Design the piece that ties a rack card's front panel to its circuit board.

- Datum: middle of the board's front edge, at its top face; x back, y along the edge, z up.
- Panel: its back is at x = -2.5.
- Board: M2.5 screws from below at x = 3.6, y = ±44.45, reaching 5.9 mm above the board, with nuts 5.0 mm across flats and 2 mm high.
- Lamps: a row of blocks from y = -40.6 to 35.5, z = 0 to 8, runs forward to the panel.
- Panel screw: M2.5 at y = 50, z = 4.3, into a brass insert 4 mm long with a 4.0 mm knurl.
- Handle screw: M2.5 at y = -50, z = 4.3. Its 5 mm head lies behind this piece, on a metal spacer 4 mm in diameter that reaches 5 mm back from the panel.
- Load: 60 N forward pull, from that head to the board.
- Room: rails 112 mm apart; z from -3.9 to 16.
- 10 to 45 °C; 200 a year; no money for moulds.

At 200 a year without a mould, a shape with lugs, grooves and counterbores suits sintering. I use PA12, printed lying on its flange.

The flange is 2.5 mm thick and fills the gap between panel and board. Its window is 82.9 x 8.6 mm, which clears the lamps by 0.3 mm above and below.

Two lugs, 7.2 x 6 x 4.8 mm, stand on the board. A groove 5.2 mm wide and 1 mm deep across each keeps the nut from turning, so one driver is enough.

Blocks behind the flange make it 5 mm thick at the panel fixings. The insert melts into a 3.5 mm hole from behind and pulls against a 1 mm shoulder, so the screw cannot draw it out. On the handle side a 4.2 mm hole passes the spacer, and the screw head overlaps its rim: 60 N / 5.8 mm² = 10 MPa, modest for this nylon. A 5.4 mm clearance behind lets the head in.

The part in CadQuery (millimetres):

```python
"""Holder. The origin lies on the board's front edge, level with its top."""

import cadquery as cq

M25_HOLE = 2.8
BOARD_T = 1.6
BOARD_Z = 2.3
BOARD_TOP = BOARD_Z + BOARD_T
FIX_FRONT_X = 3.6
FIX_Y = 44.45
FRONT_HOLES = [(FIX_FRONT_X, y) for y in (-FIX_Y, FIX_Y)]
PANEL_GAP = 2.5
TIE_Y = 50
TIE_Z = 8.2
UNIT_H = 8
HOLDER_L, HOLDER_Z0, HOLDER_Z1 = 106.6, 0.2, 14
LUG_L, LUG_W, LUG_H = 7.2, 6, 4.8
BLOCK_L, BLOCK_W, BLOCK_H = 2.5, 6.4, 7.2
TRAP_W, TRAP_DEPTH = 5.2, 1
HEAD_ROOM = 5.4
SPACER_D = 4
INSERT_D, INSERT_L = 3.5, 4
BACK_UP = (False, True, False)

height = HOLDER_Z1 - HOLDER_Z0
window = (
    cq.Workplane("YZ")
    .center(0, UNIT_H / 2)
    .rect(2 * FIX_Y - LUG_W, UNIT_H + 0.6)
    .extrude(-PANEL_GAP)
)
lugs = (
    cq.Workplane("XY")
    .pushPoints([(0, y) for _, y in FRONT_HOLES])
    .box(LUG_L, LUG_W, LUG_H, centered=BACK_UP)
)
traps = (
    cq.Workplane("XY", origin=(0, 0, LUG_H - TRAP_DEPTH))
    .pushPoints(FRONT_HOLES)
    .box(TRAP_W, LUG_W, TRAP_DEPTH, centered=(True, True, False))
)
block_y = (HOLDER_L - BLOCK_W) / 2
blocks = (
    cq.Workplane("XY")
    .pushPoints([(0, -block_y), (0, block_y)])
    .box(BLOCK_L, BLOCK_W, BLOCK_H, centered=BACK_UP)
)

holder = (
    cq.Workplane("YZ")
    .center(0, HOLDER_Z0 + height / 2 - BOARD_TOP)
    .rect(HOLDER_L, height)
    .extrude(-PANEL_GAP)
    .edges("|X")
    .fillet(1)
    .cut(window)
    .union(lugs)
    .cut(traps)
    .union(blocks)
)
holder = (
    holder.copyWorkplane(cq.Workplane("XY", origin=(0, 0, LUG_H)))
    .pushPoints(FRONT_HOLES)
    .hole(M25_HOLE)
)
holder = (
    holder.copyWorkplane(cq.Workplane("YZ", origin=(BLOCK_L, 0, 0)))
    .pushPoints([(TIE_Y, TIE_Z - BOARD_TOP)])
    .cboreHole(M25_HOLE, INSERT_D, INSERT_L)
)
holder = (
    holder.copyWorkplane(cq.Workplane("YZ", origin=(LUG_L, 0, 0)))
    .pushPoints([(-TIE_Y, TIE_Z - BOARD_TOP)])
    .cboreHole(SPACER_D + 0.2, HEAD_ROOM, LUG_L - BLOCK_L)
)

result = holder
```
